This is the floor plate of a small toy car, and every other part of the body stands on it or hangs from it. Measured from the rear axle line and the centre plane, two 3 mm thick uprights stand 19 mm to each side; the right one needs seats 12 mm long at x = 25.5 and 78, the left one 32 mm long at 15.5 and 12 mm long at 78. A 3 mm thick rail runs along each flank, from 30 to 33 mm out, with openings 12.6 x 3.3 mm at x = 30.5 and 76.5, and against its outer face at each opening sits a 3 mm thick key with a 7 mm stem. A band runs up from a 21 mm pulley on the axle, 8 mm below the plate, to a 6.4 mm pulley 9 mm ahead and 24.5 mm above the axle, both 4 mm left of centre. A hand may lean on the middle with 100 N. We need 30,000 a year.

Every neighbour meets this plate at a slot or an edge, so a flat laser-cut piece of 3 mm plywood does it all without a tool.

The plate is 60 mm wide, which fits between the rails. Four tabs, 12 mm wide and 11 mm long, pass through the rails' openings. Each has a 7 x 3 mm key slot that starts flush with the rail's outer face, which leaves 5 mm of wood beyond it.

The hand's load comes down through the uprights, 50 N on each, 12.5 mm inside the rail's middle. That is 625 N mm. Over the 58 mm between the tabs' outer edges, less the upright's seats, it gives about 10 MPa. Three-layer plywood this thin bears 40 MPa or more along its face grain, but only about 10 or less across it. So the plate must be cut with its face grain running from rail to rail; with the grain along the car it could crack under the hand.

The pulley reaches above the plate's underside, so the rear has a notch 22 mm wide that runs forward to x = 17. It is open at the back, so that fingers can lift the band onto the upper pulley. The plate's outer corners are rounded to 10 mm for small hands.

The model, in CadQuery:

```python
"""Deck."""

import cadquery as cq

PLY = 3
CORNER_R = 10  # the plate's outer corners
NIB_W, NIB_H = 0.5, 0.15  # what is left of a bridge that held a plate in the kit's sheet
WHEELBASE = 107
DECK_REAR, DECK_FRONT, DECK_W = -11.5, 120, 60
NOTCH_W = 22
NOTCH_FRONT, NOTCH_R = 17, 2
TAB_PITCH, TAB_W, TAB_L, TAB_R = 46, 12, 11, 3
TAB_X = [WHEELBASE / 2 + way * TAB_PITCH / 2 for way in (-1, 1)]
KEY_STEM_W = 7
SIDE_Y = 19
FOOT_X, FOOT_L = (25.5, 78), 12
FEET = [(x, FOOT_L) for x in FOOT_X]  # middle and length of each tenon in the deck
MOTOR_FEET = [(15.5, 32), FEET[1]]  # the same for the left upright, whose rear tenon is the long one


deck = (
    cq.Workplane("XY")
    .center((DECK_REAR + DECK_FRONT) / 2, 0)
    .rect(DECK_FRONT - DECK_REAR, DECK_W)
    .extrude(PLY)
    .edges("|Z")
    .fillet(CORNER_R)
)

tabs = (
    cq.Workplane("XY")
    .pushPoints([(x, 0) for x in TAB_X])
    .rect(TAB_W, DECK_W + 2 * TAB_L)
    .extrude(PLY)
    .edges("|Z")
    .fillet(TAB_R)
)
deck = deck.union(tabs)

key_slots = (  # flush with the rails' outer faces
    cq.Workplane("XY")
    .pushPoints([(x, way * (DECK_W + 3 * PLY) / 2) for x in TAB_X for way in (-1, 1)])
    .rect(KEY_STEM_W, PLY)
    .extrude(PLY)
)
deck = deck.cut(key_slots)

for y, feet in ((-SIDE_Y, FEET), (SIDE_Y, MOTOR_FEET)):
    for x, length in feet:
        deck = deck.cut(cq.Workplane("XY").center(x, y).rect(length, PLY).extrude(PLY))

notch = (  # room for the band and the large pulley
    cq.Workplane("XY")
    .center(DECK_REAR, 0)
    .rect(2 * (NOTCH_FRONT - DECK_REAR), NOTCH_W)
    .extrude(PLY)
    .edges("|Z")
    .fillet(NOTCH_R)
)
deck = deck.cut(notch)

nibs = (
    cq.Workplane("XY")
    .pushPoints([(DECK_FRONT, 0), *[(DECK_REAR, way * (NOTCH_W / 2 + PLY)) for way in (-1, 1)]])
    .rect(2 * NIB_H, NIB_W)
    .extrude(PLY)
)
deck = deck.union(nibs)

result = deck
```
